The lowest of three hand-turned inputs on a vertical column needs its arm. Fingers turn it at the bottom, and it carries a tilted hinge at the top. Heights are from the desk, on the column's axis.

Its column bearing is a 6004 (42 mm outside, 12 mm wide), from 12 to 24 mm. The base below reaches 9 mm. The next input's underside is at 27.5 mm. The two inputs above are 53 mm across where fingers turn them, up to 61.5 mm. Their own arms stand as far out as this one, but the links meet before two arms can.

The hinge axis passes through a point on the column's axis at 200 mm, 26 degrees from vertical. A 608 bearing (22 mm outside, 7 mm wide) lies on it, 124.4 to 131.4 mm from that point. The link comes from the point's side, its 30 mm boss starting at 118.4 mm, and pushes the bearing away from the point. A screw head 9.5 mm across sits on the other side, on a flange 11.5 mm across and 0.8 mm thick. The hinge must aim at the point within 1 mm.

Misuse puts 2 N m on the arm about the column. Fifty a year.

At fifty a year, one filament print in PETG can combine the finger ring, the post and the hinge boss. It prints ring down, which bends the post across its layers, where I allow 17 MPa, so it is solid.

The post is 12 × 12 mm and starts 34 mm from the axis, 7.5 mm clear of the finger rings above. 2 N m puts 36 N on the hinge, 60 mm above the root: 36 × 60 / 288 mm³ = 7.5 MPa. A 4 mm fillet eases the root corner, which is still the weak spot.

The ring has 24 ribs for the fingers. Its bearing presses onto crush ribs from below, against a 45 degree lip that prints unsupported and touches only the outer ring.

The 30 mm boss opens toward the link, and the load presses the 608 onto a 1.6 mm lip. This seat prints aslant, so its wall stands 0.2 mm off the bearing. Epoxy fills the gap while a fixture aims the bore.

CAD program (build123d, mm):

```python
"""Lower arm. z = 0 is the ring's underside, 10 mm above the desk."""

from math import copysign, cos, hypot, radians, sin
from build123d import *

CENTRE_Z = 200  # where all axes meet
ELBOW_SLOPE = 26  # elbow axis, from the column
ELBOW_REACH = 133  # centre to the lower face of an arm's boss
BIG_D = 42
BIG_W = 12
SMALL_D = 22
SMALL_W = 7
FOOT_H = 2
BEARING_EDGE = 0.3  # corners of the bearings' rings
PRESS = 0.2  # on crush ribs
LEAD = 0.5  # lead-in chamfers
CRUSH_COUNT, CRUSH_W, CRUSH_H, CRUSH_RAMP = 12, 0.8, 0.3, 1  # ribs in both bearing seats
BASE_H = 8
FOOT_SINK = 1
SHOULDER_H = 4.5
RING_D, RING_H, RING_GAP = 50, 16.5, 1
RIB_COUNT, RIB_D, RIB_BLEND = 24, 3, 1.5
RING_LIP_D = 38  # a cone that touches only the outer ring of a 6004
ARM_W, ARM_ROOT_H, HEEL = 12, 15, 9
ROOT_FILLET, KNEE_FILLET = 4, 8
POST_IN, POST_OUT = 34, 46
BOSS_D = 30
BOSS_T = 12
ELBOW_LIP_D, ELBOW_LIP_T = 19, 1.6  # under the outer ring of an elbow's 608, which the load presses onto it
BASE_Z = FOOT_H - FOOT_SINK
RING_PITCH = RING_H + RING_GAP
RING_Z = [BASE_Z + BASE_H + RING_GAP + level * RING_PITCH for level in range(3)]
BIG_Z = [RING_Z[2] - steps * (BIG_W + SHOULDER_H) for steps in (2, 1, 0)]  # the top bearing is flush with its ring's underside
UP = (Align.CENTER, Align.CENTER, Align.MIN)


def axis_frame(azimuth, slope):
    """A joint's frame at the centre: the joint lies along -Z, +X points up and outward."""
    return Rot(0, 0, azimuth) * Rot(0, -slope, 0)


def elbow_face(azimuth):
    """The lower face of an arm's boss, seen from the centre; +Z runs into the boss."""
    return axis_frame(azimuth, ELBOW_SLOPE) * Pos(0, 0, -ELBOW_REACH)


def on_slope(slope, reach, *, radius=None, drop=None):
    """(radius, height from the centre) of a point on a boss's face: its middle, or where it has the given radius or drop."""
    s, c = sin(radians(slope)), cos(radians(slope))
    if radius is not None:
        return radius, -(reach - radius * s) / c
    if drop is not None:
        return (reach - drop * c) / s, -drop
    return reach * s, -reach * c


def turned(points):
    """A solid of revolution about Z from (radius, z) corners."""
    with BuildPart() as body:
        with BuildSketch(Plane.XZ):
            with BuildLine():
                Polyline(*points, close=True)
            make_face()
        revolve(axis=Axis.Z)
    return body.part


def crush_ribs(wall, crest, root, mouth):
    """Ribs on a round wall, from z = root toward the mouth, where they ramp down into it; wall and crest are radii."""
    back, ramp = 2 * wall - crest, mouth + copysign(CRUSH_RAMP, root - mouth)
    with BuildPart() as ribs:
        with PolarLocations(wall, CRUSH_COUNT, 180 / CRUSH_COUNT):
            Box(4 * CRUSH_H, CRUSH_W, 2 * max(root, mouth), align=UP)
        add(turned([(back, root), (crest, root), (crest, ramp), (wall, mouth), (back, mouth)]), mode=Mode.INTERSECT)
    return ribs.part


def seat_radii(bearing_d):
    """The wall of a bearing's seat, and the crests of its ribs."""
    crest = (bearing_d - PRESS) / 2
    return crest + CRUSH_H, crest


def elbow_seat():
    """The room for a 608 in an arm's boss: it goes in from the link's side, and lies on the lip."""
    (wall, crest), lip = seat_radii(SMALL_D), ELBOW_LIP_D / 2
    with BuildPart() as room:
        add(turned([(0, 0), (lip, 0), (lip, ELBOW_LIP_T), (wall, ELBOW_LIP_T), (wall, BOSS_T - LEAD), (wall + LEAD, BOSS_T), (0, BOSS_T)]))
        add(crush_ribs(wall, crest, ELBOW_LIP_T, ELBOW_LIP_T + SMALL_W + CRUSH_RAMP), mode=Mode.SUBTRACT)
    return room.part


def ring_seat(depth):
    """The room for a 6004 in a ring: it goes in from below, and a 45 degree lip that prints unsupported rests on its corner."""
    (wall, crest), lip = seat_radii(BIG_D), RING_LIP_D / 2
    apex = depth + BIG_W + BIG_D / 2 - BEARING_EDGE
    with BuildPart() as room:
        add(turned([(0, 0), (wall + LEAD, 0), (wall, LEAD), (wall, apex - wall), (lip, apex - lip), (lip, RING_H), (0, RING_H)]))
        add(crush_ribs(wall, crest, depth + BIG_W, LEAD), mode=Mode.SUBTRACT)
    return room.part


level = 0

centre = CENTRE_Z - RING_Z[level]
lower, upper = ELBOW_REACH, ELBOW_REACH - BOSS_T
neck = [on_slope(ELBOW_SLOPE, lower, radius=POST_OUT), on_slope(ELBOW_SLOPE, lower), on_slope(ELBOW_SLOPE, upper), on_slope(ELBOW_SLOPE, upper, radius=POST_IN)]
root, elbow = BIG_D / 2, Pos(0, 0, centre) * elbow_face(0)
with BuildPart() as arm:
    with BuildSketch() as grip:
        Circle(RING_D / 2)
        with PolarLocations(RING_D / 2, RIB_COUNT):
            Circle(RIB_D / 2)
        fillet([v for v in grip.vertices() if hypot(v.X, v.Y) < (RING_D + RIB_D / 2) / 2], RIB_BLEND)
    extrude(amount=RING_H)
    with BuildSketch(Plane.XZ) as side:
        with BuildLine():
            Polyline((root, 0), (POST_OUT - HEEL, 0), (POST_OUT, HEEL), *[(r, centre + z) for r, z in neck], (POST_IN, ARM_ROOT_H), (root, ARM_ROOT_H), close=True)
        make_face()
        fillet(side.vertices().sort_by_distance((POST_IN, ARM_ROOT_H))[0], ROOT_FILLET)
        fillet(side.vertices().sort_by_distance((POST_IN, centre + neck[-1][1]))[0], KNEE_FILLET)
    extrude(amount=ARM_W / 2, both=True)
    with Locations(elbow):
        Cylinder(BOSS_D / 2, BOSS_T, align=UP, rotation=(0, 0, 180))
        add(elbow_seat(), mode=Mode.SUBTRACT)
    add(ring_seat(BIG_Z[level] - RING_Z[level]), mode=Mode.SUBTRACT)

result = arm.part
```
